- Links a spring, a brake wire and a lever: the spring pushes the plunger toward the lever, and so draws the wire. The lever presses it back.
- It slides in a 14.5 mm aluminium bore whose mouth is 5 mm from the lever's face and whose bottom is 107 mm from it, with the brakes off.
- The spring, 14 mm outside and 10.8 inside, sits at the bottom and is then 62 mm long, with 98 N.
- The 1.5 mm wire leaves through the spring. Its pear-shaped nipple passes a 6.5 mm hole.
- Travel up to 17 mm, while the lever tilts by up to 22 degrees.
- 80 a year; no lubrication on site.

The spring needs 62 of the 107 mm, so the plunger is 45 mm long. Fully out, it stands 22 mm clear of the bore and keeps 23 mm of guide.

Brass C360 slides dry in aluminium and turns well. The body is 14.3 mm in diameter, 0.2 mm under the bore. Its front edge has a 3 mm radius, because the tilting lever bears there and would catch on a sharp corner.

The nipple enters from the front through a 6.5 mm hole, 35 mm deep, and lands on a cone. A 3.5 mm hole carries the wire on through the back. About 9 mm of solid brass lies behind the nipple, and the spring bears on the flat face there. Force and wire share one axis, so the plunger isn't tilted by its own pull. The back face needs a second chucking.

The model, in build123d:

```python
"""Brake plunger. Its rounded nose, at the origin, meets the lever; the wire's nipple sits inside."""

from build123d import *

PLUNGER_BORE = 14.5
PLUNGER_PLAY = 0.2
PLUNGER_LENGTH = 45
PLUNGER_NOSE_R = 3
NIPPLE_HOLE, NIPPLE_DEPTH, WIRE_HOLE = 6.5, 35, 3.5  # for the pear nipple of a bicycle's brake wire
BREAK = 0.5  # chamfer on the back rim
PLUNGER_R = (PLUNGER_BORE - PLUNGER_PLAY) / 2
NIPPLE_SEAT = NIPPLE_DEPTH + 0.3 * (NIPPLE_HOLE - WIRE_HOLE)

with BuildPart() as part:
    with BuildSketch(Plane.XZ) as section:
        Polygon((NIPPLE_HOLE / 2, 0), (PLUNGER_R, 0), (PLUNGER_R, PLUNGER_LENGTH - BREAK), (PLUNGER_R - BREAK, PLUNGER_LENGTH), (WIRE_HOLE / 2, PLUNGER_LENGTH),
                (WIRE_HOLE / 2, NIPPLE_SEAT), (NIPPLE_HOLE / 2, NIPPLE_DEPTH), align=None)
        fillet(section.vertices().sort_by_distance((PLUNGER_R, 0, 0))[0], PLUNGER_NOSE_R)
    revolve(axis=Axis.Z)

result = part.part
```
